Each of the four corner posts of a transformer frame needs a foot, which makes 600 a year. The foot carries 4,450 N to the cabinet floor and takes one M12 floor bolt.

Take the post's outer end face and the frame's middle, front to rear, as datums. The post is a steel angle, 9.5 mm thick. Its side leg lies along the outer end face, from 48 to 149.5 mm from the middle; its other leg runs inward along the frame, from 140 to 149.5 mm. All floor bolts are 95 mm from the middle. At one end of the frame they are 34.8 mm in from the outer end face, at the other end 66.8 mm.

Clamp studs draw the front and rear posts of each end together, and nothing may tie them at the floor. The unit also stands unbolted in our shop, so the base should be at least twice as wide as the 299 mm over the posts.

A flat bar does this job: S235, 101.6 x 25 mm, sawn to 327 mm, with one 14 mm hole. It is welded under the post and painted with it.

The bar's width lets one piece serve all four corners. The hole is 34.8 mm from one long edge, which leaves 101.6 - 34.8 = 66.8 mm to the other, and those are the two bolt positions. Turned over, the same piece changes from front to rear.

The foot starts 3 mm from the frame's middle. Two feet therefore leave a 6 mm gap, and the posts can close on the core and come apart again. It ends at 330 mm, so a pair makes a base 660 mm wide, 2.2 times the width over the posts.

The bar is 25 mm thick to make use of that width. A unit about to tip stands on the ends of two feet, with 8,900 N on each, 180.5 mm outside the post. That puts 8,900 x 180.5 / (101.6 x 25² / 6) = 152 MPa in steel that yields at 225 MPa in this thickness. A bar as thin as the post, 9.5 mm, would see 1,050 MPa. It would start to bend when the weight is 40 mm outside the posts, so the base that counts would be 380 mm, only 1.27 times the width over the posts.

The weld carries the same moment into the post, so the side leg is welded along both faces: a 6 mm fillet inside, and a 6 mm bevel on the outer end face, filled flush. With 4 mm of throat in each, they see about 3 x 8,900 x 180.5 / (2 x 4 x 101.5²) = 58 MPa.

The posts' designer is asked to take 15.5 mm off their lower ends, which keeps the height of the frame and of every hole, and to add that bevel. The corner guard that stands on one front foot must lose the same 15.5 mm at its lower end.

The bolt stands inside the angle. Where it is closest to the side leg, a 24 mm washer still clears the weld by 34.8 - 9.5 - 6 - 12 = 7.3 mm.

The model, in CadQuery:

```python
"""Foot. x = 0 is the middle of the bar's width, 50.8 mm in from the post's outer end face; y = 0 is the frame's middle."""

import cadquery as cq

CLEAR = {3: 3.4, 4: 4.5, 6: 6.6, 10: 11, 12: 14, 16: 17.5, 20: 22}  # clearance holes by thread
FOOT_W, FOOT_Y, FOOT_T = 101.6, 330, 25  # thick enough to carry a tipping unit on the feet's ends
FOOT_GAP = 6  # each upright has a foot of its own, so that the clamp can close and come apart
ANCHOR_OFF, ANCHOR_Y = -16, 95  # fixing holes inside the uprights, from the middle of a pair of feet

result = (
    cq.Workplane("XY")
    .center(0, (FOOT_GAP / 2 + FOOT_Y) / 2)
    .rect(FOOT_W, FOOT_Y - FOOT_GAP / 2)
    .extrude(FOOT_T / 2, both=True)
    .cut(
        cq.Workplane("XY")
        .center(ANCHOR_OFF, ANCHOR_Y)
        .circle(CLEAR[12] / 2)
        .extrude(FOOT_T, both=True)
    )
)
```
